Between our factory and the building site, dirt must stay out of a pump's suction opening, which is a G2 internal thread: 59.6 mm across the roots, 56.65 mm across the crests and 20 mm deep, in a flat end face 73 mm across. The closure has to go in by hand without tools, stay put through handling and transport, and come out as easily, to be thrown away before the pipe is screwed in. It carries no water pressure, and 4,000 a year are needed.

A throwaway closure should go in without turning and hold by its own spring, so it is a thin cup injection moulded in soft LDPE. The plug tapers from 57.25 mm under the lip to 56.45 mm at its closed end. The end therefore enters the thread crests with 0.2 mm to spare, and the rest of the push wedges it up to 0.6 mm tight. That is a squeeze of 0.6 / 56.65, about 1%, which LDPE takes without cracking. The same taper, about 2° a side, releases the cup from its mould.

It goes 11 mm deep, a little over half the thread. The lip is 62.6 mm across and overlaps the thread's mouth by 1.5 mm all round, so the cap can't be pushed right in. But once home, the lip lies flat on the end face, which runs on 5.2 mm beyond it all round, and a finger can't get under a plain round lip. So the lip has a pull tab in its own plane, 15 mm wide and 1.5 mm thick, that reaches 45 mm from the axis, 8.5 mm past the edge of the end face. A finger lifts the tab's end, and the cap peels out. The tab stops 3.6 mm short of the flange's bolt heads, so it clears them whichever way it points. Walls, floor, lip and tab are all 1.5 mm, so they cool evenly and use little plastic.

The model, in build123d:

```python
"""Inlet cap. A tapered shipping plug, 0.6 tight on the crests of the pipe thread."""

from build123d import *

PIPE_THREAD, PIPE_DEPTH = 59.61, 1.48  # G2, across the roots
CAP_DEPTH, CAP_WALL, CAP_LIP = 11, 1.5, 1.5
CAP_TAB_W, CAP_TAB_REACH = 15, 45  # the reach is from the axis


def outline(points, plane=Plane.XY):
    """A polygon; a third number rounds that corner."""
    with BuildSketch(plane) as sketch:
        with BuildLine():
            Polyline([p[:2] for p in points], close=True)
        make_face()
        for u, v, radius in (p for p in points if len(p) == 3):
            fillet(sketch.vertices().sort_by_distance((u, v, 0))[0], radius)
    return sketch.sketch


def turn(points, mode=Mode.ADD, plane=Plane.XY):
    """Revolves (station, radius) points about the plane's first axis."""
    return revolve(outline(points, plane), Axis(plane.origin, plane.x_dir), mode=mode)


r, lip = PIPE_THREAD / 2 - PIPE_DEPTH + 0.3, PIPE_THREAD / 2 + CAP_LIP
with BuildPart() as cap:
    turn([(-CAP_DEPTH, 0), (-CAP_DEPTH, r - 0.4, 2.5), (0, r), (0, lip), (CAP_LIP, lip, 0.6), (CAP_LIP, r - CAP_WALL, 1),
          (CAP_WALL - CAP_DEPTH, r - CAP_WALL - 0.4, 1), (CAP_WALL - CAP_DEPTH, 0)], plane=Plane.ZX)
    # A pull tab in the lip's plane, past the edge of the end face, where a finger gets under it
    extrude(outline([(lip - 2, -CAP_TAB_W / 2), (CAP_TAB_REACH, -CAP_TAB_W / 2, 3), (CAP_TAB_REACH, CAP_TAB_W / 2, 3), (lip - 2, CAP_TAB_W / 2)]), CAP_LIP)

result = cap.part
```
